- Closes the top of a 442 mm wide rack shelf and holds its three plug-in modules in. Datum: x from the middle, y back from the front edge.
- Lies on wall laps 14 wide along both sides (y 36 to 297.5) and on two partition laps 14 wide, starting at x -74 and 72.8 (y 36 to 280). It is never removed.
- Six latches, 24 wide and 1.2 thick, rise 1.3 into it from below. Their middles are at x ±54, ±92.7 and ±200.7, y 22.4. Modules have 0.7 side play each way.
- One latch may push forward with 150 N.
- At the rear, the walls' flanges have their outer faces at y 303.5 and stop 6 below the laps' top faces, leaving open corners. Between x ±203 a rear panel fills the height; outside that it stops 13 below them.
- The top may not rise more than 2.3 above the laps.
- Yearly need: 1,500.

A flat sheet of 1.5 mm DC01 stays within the height allowed and is thicker than the latches' 1.3 mm reach, so no tongue stands out of the top. It is laser cut, spot welded to the laps and powder coated with the shell.

The six slots are 27 x 3.6. That leaves a latch 1.5 at each end, more than the module's side play, and 1.2 in front and behind. The price is that a locked module can move 1.2 before it is held. In front of each slot 20.6 mm of sheet remains; 150 N on a contact of about 22 x 1.3 mm is only 5 MPa.

Two lips, 17.5 wide and 14 deep, are folded down at the rear corners. They lie outside the walls' flanges and close the openings above them, 0.5 clear of the rear panel on both edges.

The part in CadQuery (millimetres):

```python
"""Cover."""

import math

import cadquery as cq

WIDTH = 442
DEPTH = 305
SHELL_T = 1.5
LIP = (17.5, 14)
PANEL_T = 1.2
BAY_PITCH = (WIDTH - 2 * SHELL_T + PANEL_T) / 3
BAY_X = (-BAY_PITCH, 0, BAY_PITCH)
FACE = 23
LATCH_X = 54
LATCH_T = 1.2
LATCH_SLOT = (27, 3.6)


def flange(x, width, height, t):
    """A square bend down from the back edge and its leg; x is the middle of its width."""
    leg = height - 2 * t
    c = math.sqrt(0.5)
    # the origin is the centre of the bend
    return (
        cq.Workplane("YZ", origin=(x, DEPTH - 2 * t, -t))
        .moveTo(0, 2 * t)
        .threePointArc((2 * t * c, 2 * t * c), (2 * t, 0))
        .lineTo(2 * t, -leg)
        .lineTo(t, -leg)
        .lineTo(t, 0)
        .threePointArc((t * c, t * c), (0, t))
        .close()
        .extrude(width / 2, both=True)
    )


t = SHELL_T
cover = (
    cq.Workplane("XY")
    .moveTo(0, (DEPTH - 2 * t) / 2)
    .rect(WIDTH, DEPTH - 2 * t)
    .pushPoints([(x + s * LATCH_X, FACE - LATCH_T / 2) for x in BAY_X for s in (-1, 1)])
    .slot2D(*LATCH_SLOT)
    .extrude(t)
)
for s in (-1, 1):
    cover = cover.union(flange(s * (WIDTH - LIP[0]) / 2, *LIP, t))

result = cover
```
